- Seat for a drone's battery on top of its plastic tank; the pack is changed every ten minutes, from the rear.
- Datum: middle of the tank's recess, on its floor; y forward.
- Recess: x = ±94, y = -128 to 127, open to the rear over x = ±71 as far as y = -174.
- Four M4 inserts in the floor at (±45, ±85). The tank's shrinkage moves them by up to 1% of their distance from the middle.
- Pack: 176 x 232 x 103 mm, 6 kg, centred at y = 4, on rubber pads 2.5 mm thick. Between x = ±73 its underside lies 3 mm higher, which clears the screws' heads and washers, 3 mm high together. It can be lifted 12 mm on its way in. A strap 38 mm wide, round pack and plate, holds it down; it passes under the plate in a groove across the recess's floor, 40 mm wide and 5 mm deep, centred at y = 0.
- It must stay put under 3 g fore or aft: 177 N.
- Spilt chemicals. 3,000 a year.

The pack needs a flat floor and something to stop it at both ends. One 2.5 mm sheet of 5052-H32 gives both: laser cut, with four tabs bent up at the corners, then tumbled and painted. This alloy takes the 2.5 mm inside radius of the bends.

The front tabs are 23 mm high and stand 3 mm ahead of the pack, which leaves room for rubber buffers. The rear ones are only 16 mm high: lifted by 12 mm from its pads, the pack's underside is at 17 mm and slides in over them.

Half of 177 N on an 18 mm wide tab, about 16 mm above the middle of the sheet, gives 1.4 N m and 74 MPa where the bend meets the floor, well below yield.

The screw slots are 8 x 5 mm and point at the plate's middle. The inserts lie 96 mm out and so wander by about 1 mm along that line, which the slots take up while the plate stays centred. Larger slots in the floor save mass.

The part in FreeCAD (millimetres):

```python
"""Battery plate."""

import math

import FreeCAD as App
import Part
from FreeCAD import Vector

BATTERY, BATTERY_Y = (176, 232, 103), 4
TRAY_T, TRAY_PLAN = 2.5, ((86, 116), (86, -105), (63, -105), (58, -141), (24, -141), (20, -166))
BUFFER = (10, 3)
STOP_X = (68, 86)
STOP_R = TRAY_T
STOP_CORNER = 3
STOPS = ((1, BATTERY[1] / 2 + BATTERY_Y + BUFFER[1], 23), (-1, BATTERY[1] / 2 - BATTERY_Y + 1, 16))  # front or rear, distance of the inner face, height
TRAY_SCREWS = [(x, y) for x in (-45, 45) for y in (-85, 85)]
TRAY_SCREW_SLOT = (8, 5)  # length and width; each points at the plate's middle, so that the tank's shrinkage leaves the plate centred
TRAY_SLOTS = [(x, -127, 16, 5) for x in (-36, -24, -12, 0, 12, 24, 36)] + [(x, y, 50, 16) for x in (-24, 0, 24) for y in (-55, 55)]  # x, y, length, width
TRAY_HOLES = ((49, -127, 8), (10, -155, 4))  # x to either side, y and diameter
UP = Vector(0, 0, 1)


def mirrored(half):
    """The whole of an outline that is symmetric about x = 0."""
    return [*half, *((-x, y) for x, y in reversed(half))]


def prism(points, direction):
    """A closed outline, extruded."""
    return Part.Face(Part.makePolygon([*points, points[0]])).extrude(direction)


def slot(x, y, length, width, angle):
    """A slot through the plate, with its overall length at an angle to x."""
    a, r = (length - width) / 2, width / 2
    outline = Part.Wire([
        Part.LineSegment(Vector(-a, -r, 0), Vector(a, -r, 0)).toShape(),
        Part.Arc(Vector(a, -r, 0), Vector(a + r, 0, 0), Vector(a, r, 0)).toShape(),
        Part.LineSegment(Vector(a, r, 0), Vector(-a, r, 0)).toShape(),
        Part.Arc(Vector(-a, r, 0), Vector(-a - r, 0, 0), Vector(-a, -r, 0)).toShape(),
    ])
    tool = Part.Face(outline).extrude(UP * TRAY_T)
    tool.Placement = App.Placement(Vector(x, y, 0), App.Rotation(UP, angle))
    return tool


def tray_floor():
    floor = prism([Vector(x, y, 0) for x, y in mirrored(TRAY_PLAN)], UP * TRAY_T)
    floor = floor.makeFillet(4, [e for e in floor.Edges if abs(e.CenterOfMass.z - TRAY_T / 2) < 0.01])
    cuts = [slot(x, y, length, width, 90) for x, y, length, width in TRAY_SLOTS]
    for x, y, d in TRAY_HOLES:
        cuts += [Part.makeCylinder(d / 2, TRAY_T, Vector(side * x, y, 0)) for side in (-1, 1)]
    for x, y in TRAY_SCREWS:
        cuts.append(slot(x, y, *TRAY_SCREW_SLOT, math.degrees(math.atan2(y, x))))
    return floor.cut(cuts)


def battery_stop(way, face, high):
    """A tab of the plate, bent up."""
    root, outer = face - 30, face + TRAY_T
    section = ((root, 0), (outer, 0), (outer, high), (face, high), (face, TRAY_T), (root, TRAY_T))
    stop = prism([Vector(STOP_X[0], way * y, z) for y, z in section], Vector(STOP_X[1] - STOP_X[0], 0, 0))
    for y, z, r in ((face, TRAY_T, STOP_R), (outer, 0, STOP_R + TRAY_T)):
        bend = Vector(sum(STOP_X) / 2, way * y, z)
        stop = stop.makeFillet(r, [e for e in stop.Edges if e.CenterOfMass.distanceToPoint(bend) < 0.01])
    corners = [e for e in stop.Edges if abs(e.CenterOfMass.z - high) < 0.01 and e.BoundBox.YLength > TRAY_T / 2]
    return stop.makeFillet(STOP_CORNER, corners)


stops = []
for way, face, high in STOPS:
    stop = battery_stop(way, face, high)
    stops += [stop, stop.translated(Vector(-sum(STOP_X), 0, 0))]

result = tray_floor().multiFuse(stops).removeSplitter()
Part.show(result)
```
